When a robot's base joint overruns, a hardened dog on its turning side strikes a lever. This ring carries that dog, under the flange of the joint's reducer. Heights count down from the flange's underside.

- Reducer: body 284 mm in diameter, passing through the ring; flange 354 mm, with sixteen 13.5 mm holes on a 330 mm circle, and M12 threads in the turret above it.
- The fixed base begins 36 mm down. The lever's tip comes within 212 mm of the axis.
- Dog: 30 mm high and 124 mm wide, its back 180 mm from the axis, with a tenon 25.9 mm wide and 13.5 mm long, whose end corners are chamfered 3.5 mm. Its two 11 mm screw holes lie 100 mm apart, 17 mm down.
- Sideways blow at 241 mm radius: 21 kN from the drive, about 68 kN in a crash.
- A zero mark, 30 × 18 × 10 mm, has its back 197.5 mm from the axis, 160.75° anticlockwise from the dog seen from above. Its two 4.5 mm screw holes lie 17 mm apart, 23 mm down.
- The ring must come off again after years in coolant. 400 a year.

The dog's blow has to reach the reducer's flange without loading small screws in shear. A ductile iron ring, sand cast and milled, does that: 32 mm high, so 4 mm stays free above the base, and about 44 mm wide.

It shares the sixteen M12 case screws, whose heads sink 13 mm into its underside. On the dog's side a flat is milled with a slot 26 mm wide and 14 mm deep. The slot's flank takes the blow; two M10 keep the dog's foot on the flat. At 21 kN some 10 × 30 mm of flank bears 70 MPa. A crash triples that and may mark the slot.

The slot's corners have a radius of 4 mm, which lets the tenon go home. At 5.5 mm they would foul the tenon's chamfers by 0.15 mm and hold the dog's foot about 0.8 mm off the flat.

The bore clears the reducer body by about 0.1 mm all round and centres the ring. After years in coolant it may stick, so two M8 jacking threads push it off the flange. A cast pad gives the zero mark its flat.

CAD program (build123d, mm):

```python
"""Stop ring. z runs up the joint's axis from the floor: the flange's underside is at z = 282, and the ring's own at z = 250. The dog is on the -x side."""

import functools
import math
from typing import NamedTuple
from build123d import *

HERE = Location()


def polar(r, angle):
    return r * math.cos(math.radians(angle)), r * math.sin(math.radians(angle))


def circle(r, count, first=0.0, centre=(0, 0)):
    return [(centre[0] + x, centre[1] + y) for x, y in (polar(r, first + 360 * k / count) for k in range(count))]


class Holes(NamedTuple):
    """Holes along z of 'at', from 'start' to 'end'. A tapped one is drilled three pitches deeper."""
    name: str
    at: Location
    spots: list
    start: float
    end: float
    d: float
    kind: str = "drill"  # drill, tap or ream
    head: tuple = ()  # counterbore: diameter, depth
    sink: float = 0  # countersink diameter
    fine: float = 0  # pitch, if not coarse
    broken: tuple = ()  # where along z its mouths lie open to the hand, and have their edge broken
    rim: float = 0  # chamfer round the counterbore

    @property
    def pitch(self):
        return self.fine or PITCH[self.d]

    @property
    def way(self):
        return math.copysign(1, self.end - self.start)

    @property
    def open_mouths(self):
        """Each as its z, and the way into the hole from there."""
        return [(z, self.way if abs(z - self.start) < abs(z - self.end) else -self.way) for z in self.broken]


class Seat(NamedTuple):
    """A machined stepped bore along z of 'at': it opens at 'start', and each step is (radius, floor)."""
    name: str
    at: Location
    start: float
    steps: list
    sealed: tuple = ()  # the steps that an O-ring or a lip seal enters


class Reducer(NamedTuple):
    """Two-stage cycloidal unit along its joint's axis; spans are (from, to)."""
    hub: float  # carrier radius
    carrier: tuple
    bore: list  # the carrier's inside
    body: float  # case radius, which is its pilot
    case: tuple
    rim: float
    flange: tuple
    seal: float  # middle of the O-ring groove
    ratio: float


PITCH = {3: 0.5, 4: 0.7, 5: 0.8, 6: 1, 8: 1.25, 10: 1.5, 12: 1.75, 16: 2}
CLEAR = {3: 3.4, 4: 4.5, 5: 5.5, 6: 6.6, 8: 9, 10: 11, 12: 13.5, 16: 17.5}
LEAD_IN = 0.5
DRAFT = 1.2
TIGHT = 0.005
BREAK = 0.5  # chamfer on the cut edges of the large castings that a hand meets; the small pieces are tumbled
J1_RV = Reducer(120, (216, 316), [(41, 216), (41, 283), (47.5, 283), (47.5, 285), (50 - TIGHT, 285), (50 - TIGHT, 295), (50.5, 297), (50.5, 308), (60, 308), (60, 316)], 142, (226, 316), 177, (282, 302), 309, 42)
RING_LEAD = (1.6 * math.tan(math.radians(30)), 1.6)  # lead-in of a bore that an O-ring or a lip seal enters: width and depth
J1_CASE_BOLTS = circle(165, 16, 11.25)
MARK = (30, 18, 10)
MARK_BOLTS = [(8.5, 0), (-8.5, 0)]
NOTCHES = 16
NOTCH_FIRST = 14.5
MERLONS = [NOTCH_FIRST + (k + 0.5) * 360 / NOTCHES for k in range(NOTCHES)]
MARK_R = 197.5
RING_Z, RING_R, RING_RIB, RING_PAD_TOP = (250, J1_RV.flange[0]), 186, 191, 272
AT_DOG = Rot(0, 0, 180)
DOG_SEAT = 180
SLOT_ROOT = 4  # clears the 3.5 mm chamfers on the tenon's end
DOG_EARS = (197, 62)
TENON = (14, 13)
DOG_FACE, DOG_BOLTS = AT_DOG * Pos(DOG_SEAT, 0, 265) * Plane.YZ.location, [(50, 0), (-50, 0)]
RING_SEATS = [Seat("case pilot", HERE, RING_Z[1], [(J1_RV.body + 0.1, RING_Z[0])])]
RING_MARK = Rot(0, 0, MERLONS[2] - 90) * Pos(MARK_R, 0, RING_Z[0] + MARK[1] / 2) * Plane.YZ.location  # over the base's mark at J1 = 0
RING_HOLES = [Holes("case", HERE, J1_CASE_BOLTS, RING_Z[0], RING_Z[1] + 1, CLEAR[12], head=(20, 13)), Holes("jacking", HERE, circle(164, 2, 90), RING_Z[0], RING_Z[1] - 7, 8, "tap"),
              Holes("zero mark", RING_MARK, MARK_BOLTS, 0, -9, 4, "tap"), Holes("dog", DOG_FACE, DOG_BOLTS, 0, -20.5, 10, "tap")]
RING_POCKET = (13, 8)  # round the jacking holes: radius, depth


def outline(points):
    """A sketch through (u, v) points; a third number rounds that corner."""
    turn = sum(a[0] * b[1] - b[0] * a[1] for a, b in zip(points, points[1:] + points[:1]))
    with BuildSketch() as sketch:
        Polygon(*[p[:2] for p in points[::1 if turn > 0 else -1]], align=None)
        for p in points:
            if len(p) > 2:
                fillet(sketch.vertices().sort_by_distance((p[0], p[1], 0))[0], p[2])
    return sketch.sketch


def disc(r, centre=(0, 0)):
    with BuildSketch() as sketch, Locations(centre):
        Circle(r)
    return sketch.sketch


def block(x0, x1, y0, y1, r=0):
    return outline([(x, y, r) if r else (x, y) for x, y in ((x0, y0), (x1, y0), (x1, y1), (x0, y1))])


def prism(sketch, z0, z1, edge=0, draft=0, root=0):
    """The sketch drawn out from z0 to z1, narrowing by 'draft'; 'edge' rounds the rim at z1, and 'root' that at z0."""
    with BuildPart() as part:
        extrude(sketch, abs(z1 - z0), dir=(0, 0, 1), taper=draft)
        for r, rim in ((edge, -1), (root, 0)):
            if r:
                fillet(part.edges().group_by(Axis.Z)[rim], r)
        if z1 < z0:
            mirror(about=Plane.XY, mode=Mode.REPLACE)
    return part.part.moved(Pos(0, 0, z0))


def turned(profile):
    """A (radius, z) profile revolved about z."""
    with BuildPart() as part:
        revolve(Plane.XZ * outline(profile), Axis.Z)
    return part.part


def cut(*shapes):
    add(list(shapes), mode=Mode.SUBTRACT)


def hole_shape(h):
    r, depth = h.d / 2, abs(h.end - h.start)
    points = [(0, 0), (r, 0)]
    if h.head:
        points = [(0, 0), *[(h.head[0] / 2 + h.rim, 0)] * bool(h.rim), (h.head[0] / 2, h.rim), (h.head[0] / 2, h.head[1]), (r, h.head[1])]
    if h.sink:
        points = [(0, 0), (h.sink / 2, 0), (r, h.sink / 2 - r)]
    points.append((r, depth))
    if h.kind != "drill":
        r, depth_more = ((h.d - h.pitch) / 2, 3 * h.pitch) if h.kind == "tap" else (r - 0.1, 1)
        points += [(r, depth), (r, depth := depth + depth_more)]
    points.append((0, depth + r / math.tan(math.radians(59))))
    return turned([(u, h.start + h.way * v) for u, v in points])


def countersink(r, z, way):
    """It breaks the edge of a mouth at z, from which the hole goes along 'way'."""
    return turned([(0, z - way * BREAK), (r + 2 * BREAK, z - way * BREAK), (r - BREAK, z + way * 2 * BREAK), (0, z + way * 2 * BREAK)])


def drill(holes):
    for h in holes:
        for shape in (hole_shape(h), *[countersink(h.d / 2, *mouth) for mouth in h.open_mouths]):
            cut(*[h.at * Pos(*spot) * shape for spot in h.spots])


def seat_shape(seat):
    way, points, top = math.copysign(1, seat.steps[0][1] - seat.start), [(0, seat.start)], seat.start
    for k, (r, floor) in enumerate(seat.steps):
        wide, deep = RING_LEAD if k in seat.sealed else (0, 0) if k else (LEAD_IN, LEAD_IN)
        points += [(r + wide, top)] * bool(wide) + [(r, top + way * deep), (r, floor)]
        top = floor
    return seat.at * turned([*points, (0, top)])


def bore(seats):
    for seat in seats:
        cut(seat_shape(seat))


def side_flat(at):
    """A seat on a round side, open to the top."""
    return at * prism(block(-30, 30, -MARK[1] / 2 - 1, 50), 0, 5)


def beyond_dog_seat(stock):
    return AT_DOG * prism(block(DOG_SEAT + stock, RING_RIB + 5, -RING_R, RING_R), *RING_Z)


def tenon_slot():
    depth, half = TENON
    return block(DOG_SEAT - depth, DOG_SEAT + depth, -half, half, SLOT_ROOT)


@functools.cache
def stop_ring_casting():
    with BuildPart() as casting:
        add(prism(disc(RING_R), *RING_Z, draft=DRAFT))
        with PolarLocations(0, len(J1_CASE_BOLTS), 11.25):
            add(prism(block(RING_R - 20, RING_RIB, -9, 9, 3), *RING_Z, draft=4))
        add(AT_DOG * prism(block(RING_R - 36, RING_R, -DOG_EARS[1] - 2, DOG_EARS[1] + 2, 3), *RING_Z, draft=DRAFT))
        cut(beyond_dog_seat(1.8))
        add(Rot(0, 0, MERLONS[2] - 90) * prism(block(RING_R - 20, MARK_R + 2.5, -22, 22, 7), RING_Z[0], RING_PAD_TOP, 5, DRAFT))
        cut(*[prism(disc(RING_POCKET[0], spot), RING_Z[1], RING_Z[1] - RING_POCKET[1], draft=5) for spot in RING_HOLES[1].spots])
    return casting.part


with BuildPart() as ring:
    add(stop_ring_casting())
    cut(side_flat(RING_MARK), beyond_dog_seat(0), AT_DOG * prism(tenon_slot(), *RING_Z))
    cut(RING_MARK * Pos(0, -MARK[1] / 2) * Plane.YZ.location * prism(outline([(-BREAK, -2 * BREAK), (2 * BREAK, BREAK), (-BREAK, BREAK)]), -30, 30))  # the flat's lower edge
    bore(RING_SEATS)
    drill(RING_HOLES)

result = ring.part
```
